Design the front half of a hollow drive shaft that runs inside a robot's forearm and bends its wrist. Positions are along the shaft from the wrist's centre, negative toward the elbow.

- Rear half: a steel tube, 28.6 mm outside, with a 24 mm socket, mouth at -420, 28.5 mm deep. The joint is permanent.
- Seal ring, bore 25, from -66.5 to -54.
- Ball bearing, bore 25, from -54 to -42, then a 1 mm shim.
- Bevel gear, bore 25, from -41 to -27, with a key 5 mm wide and 10 mm long.
- A second shaft, 14 mm thick, turns inside at its own speed.
- On assembly the shaft passes through a seal lip 29 mm wide.
- Peak torque 15 N m at up to 2,400 rpm.

One per robot, 800 robots a year.

The lip and the inner shaft set the section: 28 mm outside and 16 mm inside, which leaves 1 mm of air round the 14 mm shaft. It is turned from 42CrMo4, and the seats are ground.

At the front, one 25 mm journal runs from a shoulder at -66.5 to the end at -27. Seal ring, bearing, shim and gear stack against that single shoulder, so no second step is needed. The keyway is 3 mm deep and leaves 1.5 mm of wall over the bore. That is thin, but 15 N m puts only about 6 MPa of shear into the plain journal.

At the rear, a spigot 28 mm long is ground 0.04 mm over the socket's 24 mm. The press fit holds roughly 100 N m, so the joint needs neither key nor pin. The spigot ends 0.5 mm short of the socket's floor, and the shoulder at -420 sets the length.

The part in build123d (millimetres):

```python
"""Tube shaft."""

import math
from collections import namedtuple
from functools import cache
from build123d import *

Mitre = namedtuple("Mitre", "teeth face front back hub bore key")


def polar(radius, angle):
    return radius * math.cos(math.radians(angle)), radius * math.sin(math.radians(angle))


def oblong(u0, u1, v0, v1, radius=0):
    return [(u0, v0, radius), (u1, v0, radius), (u1, v1, radius), (u0, v1, radius)]


FOREARM = 1025
PRESS = 0.01
LEAD_IN = 0.5
KEY_DEPTH = {4: (2.5, 1.8), 5: (3, 2.3), 6: (3.5, 2.8), 10: (5, 3.3)}  # DIN 6885: in the shaft, in the hub
KEY_LONG = 10
BEND_MITRE = Mitre(24, 8, 27, 41, 36, 25, 5)
WHEEL_AT = {"J6": 123 - FOREARM, "J5": 142 - FOREARM, "J4": 158 - FOREARM}
TUBE_SHAFT = (136 - FOREARM, 165 - FOREARM, -54, -27)
TUBE_SHAFT_D = 28
TUBE_SHAFT_BORE = 16
SEAL_RING = 12.5
TUBE_SHOULDER = TUBE_SHAFT[2] - SEAL_RING
TUBE_JOINT = -420
TUBE_SPIGOT = (24, 28)
TUBE_GRIP = 0.04
TUBE_KEYS = (WHEEL_AT["J5"] + 7.5, -34)


def plane(axis, level=0):
    """Sketch plane square to an axis: u, v are y, z across x; x, z across y; x, y across z."""
    return {"x": Plane.YZ.offset(level), "y": Plane.XZ.offset(-level), "z": Plane.XY.offset(level)}[axis[-1]]


def way(face):
    return Vector(*[float(a == face[-1]) for a in "xyz"]) * (-1 if face[0] == "-" else 1)


def seat(face, level=0, at=(0, 0), turn=0):
    """A place on a face: z looks out of it, x lies at the angle turn from u toward v."""
    on = plane(face, level)
    return Plane(on.from_local_coords(at), plane(face).from_local_coords(polar(1, turn)), way(face)).location


def outline(points):
    """A face from corners (u, v) or (u, v, radius)."""
    stops = []
    for before, corner, after in zip(points[-1:] + points[:-1], points, points[1:] + points[:1]):
        here, radius = Vector(corner[:2]), corner[2] if len(corner) > 2 else 0
        a, b = (Vector(before[:2]) - here).normalized(), (Vector(after[:2]) - here).normalized()
        half = math.radians(a.get_angle(b)) / 2
        reach = radius / math.tan(half)
        stops.append([here + a * reach, here + (a + b).normalized() * (radius / math.sin(half) - radius), here + b * reach] if radius else [here])
    edges = []
    for stop, following in zip(stops, stops[1:] + stops[:1]):
        if len(stop) > 1:
            edges.append(Edge.make_three_point_arc(*stop))
        if (stop[-1] - following[0]).length > 1e-6:
            edges.append(Edge.make_line(stop[-1], following[0]))
    return Face(Wire(edges))


def prism(axis, points, start, end, mode=Mode.ADD, draft=0, turn=0):
    face = plane(axis, start) * outline(points).rotate(Axis.Z, turn)
    heading = way(axis) * math.copysign(1, end - start)
    return extrude(face if face.normal_at().dot(heading) > 0 else -face, abs(end - start), taper=draft, mode=mode)


def turned(axis, profile, at=(0, 0), mode=Mode.ADD):
    """Revolves a profile of (radius, level) or (radius, level, corner radius)."""
    on = Plane(seat("+" + axis, 0, at, 200))
    return revolve(Plane(on.origin, on.x_dir, -on.y_dir) * outline(profile), Axis(on.origin, on.z_dir), mode=mode)


def disc(axis, radius, start, end, at=(0, 0), mode=Mode.ADD, inside=0):
    return turned(axis, oblong(inside, radius, start, end), at, mode)


def journal(size, end, shoulder, body_d, taper=0, tight=PRESS):
    """The profile of a shaft's end, from its axis to its body."""
    radius, inward = (size + tight) / 2, math.copysign(1, shoulder - end)
    lead = [(body_d / 2 - taper / 5, shoulder)] if taper else []
    return [(0, end), (radius - LEAD_IN, end), (radius, end + inward * LEAD_IN), (radius, shoulder), *lead, (body_d / 2, shoulder + inward * taper)]


def key_seat(key, seat_d, level):
    prism("x", oblong(-key / 2, key / 2, level - KEY_LONG / 2, level + KEY_LONG / 2, key / 2), seat_d / 2 - KEY_DEPTH[key][0], seat_d, Mode.SUBTRACT)


@cache
def make_tube_shaft():
    start = TUBE_JOINT - TUBE_SPIGOT[1]
    with BuildPart() as tube:
        turned("z", journal(TUBE_SPIGOT[0], start, TUBE_JOINT, TUBE_SHAFT_D, tight=TUBE_GRIP) + journal(BEND_MITRE.bore, TUBE_SHAFT[3], TUBE_SHOULDER, TUBE_SHAFT_D)[::-1])
        disc("z", TUBE_SHAFT_BORE / 2, start, TUBE_SHAFT[3], mode=Mode.SUBTRACT)
        key_seat(BEND_MITRE.key, BEND_MITRE.bore, TUBE_KEYS[1])
    return tube.part


result = make_tube_shaft()
```
